A microscope objective is focused by a small vertical ball guide, which hangs from a plate on this part. The guide's rail is 9 mm wide, 6.5 mm high and 50 mm long, with its middle 31 mm below the plate and M3 screws 20 mm above and below that middle. Its carriage is 29 mm long and 20 mm wide, and its body begins 2.5 mm off the rail's seat. The carriage moves 3 mm either way and must then meet a solid stop, or it could run off the rail. Two M3 screws come down through the plate, 11 mm apart, on a line 4 mm behind the rail's seat. The moving parts weigh about 2 N. The yearly number is 100.

Post and end stops are one milled block of 6061-T6, 20 x 16 x 56 mm, so the stops need no fitting or setting.

The rear half is an 8 mm wall that carries the rail. The two screws from the plate enter its top in the middle of that thickness, with threads 7 mm deep. The rail's own M3 holes go right through the wall.

The front half is cut away over 35 mm, which is the 29 mm carriage plus 3 mm at each end. What remains above and below forms shoulders that stand 8 mm off the rail's seat, so they meet the carriage body over 5.5 mm of its height. A groove 10 mm wide runs through both shoulders and lets the 9 mm rail pass. The post is black anodised, as it stands near the light path.

The model, in FreeCAD:

```python
"""Focus post, as it hangs: z = 0 is the top of the 6 mm plate above it, x = y = 0 is the objective's axis, and the front faces -y."""

import FreeCAD as App
import Part
from FreeCAD import Vector

PLATE = 6
FOCUS = 3
FOCUS_GUIDE = (20, 24, -37)
FOCUS_POST_SCREWS = [(FOCUS_GUIDE[0] + x, FOCUS_GUIDE[1] + 4) for x in (-5.5, 5.5)]
PITCH = {3: 0.5}
UP = Vector(0, 0, 1)
FRONT = Vector(0, -1, 0)
FOCUS_RAIL_HOLES = (-20, 20)


def holes(shape, places, way, d, depth):
    for place in places:
        shape = shape.cut(Part.makeCylinder(d / 2, depth, place, -way))
    return shape


def tapped(shape, places, way, d, depth):
    """Blind threads, drilled three pitches deeper."""
    shape = holes(shape, places, way, d, depth)
    return holes(shape, places, way, round(d - PITCH[d], 1), depth + 3 * PITCH[d])


def block(x, y, z):
    return Part.makeBox(x[1] - x[0], y[1] - y[0], z[1] - z[0], Vector(x[0], y[0], z[0]))


x, y, z = FOCUS_GUIDE
post = block((x - 10, x + 10), (y - 8, y + 8), (z - 25, -PLATE))
post = post.cut(block((x - 10, x + 10), (y - 8, y), (z - 14.5 - FOCUS, z + 14.5 + FOCUS)))  # its shoulders stop the carriage
post = post.cut(block((x - 5, x + 5), (y - 8, y), (z - 25, -PLATE)))
post = holes(post, [Vector(x, y, z + u) for u in FOCUS_RAIL_HOLES], FRONT, 3, 8)
post = tapped(post, [Vector(u, v, -PLATE) for u, v in FOCUS_POST_SCREWS], UP, 3, 7)

result = post.removeSplitter()
Part.show(result)
```
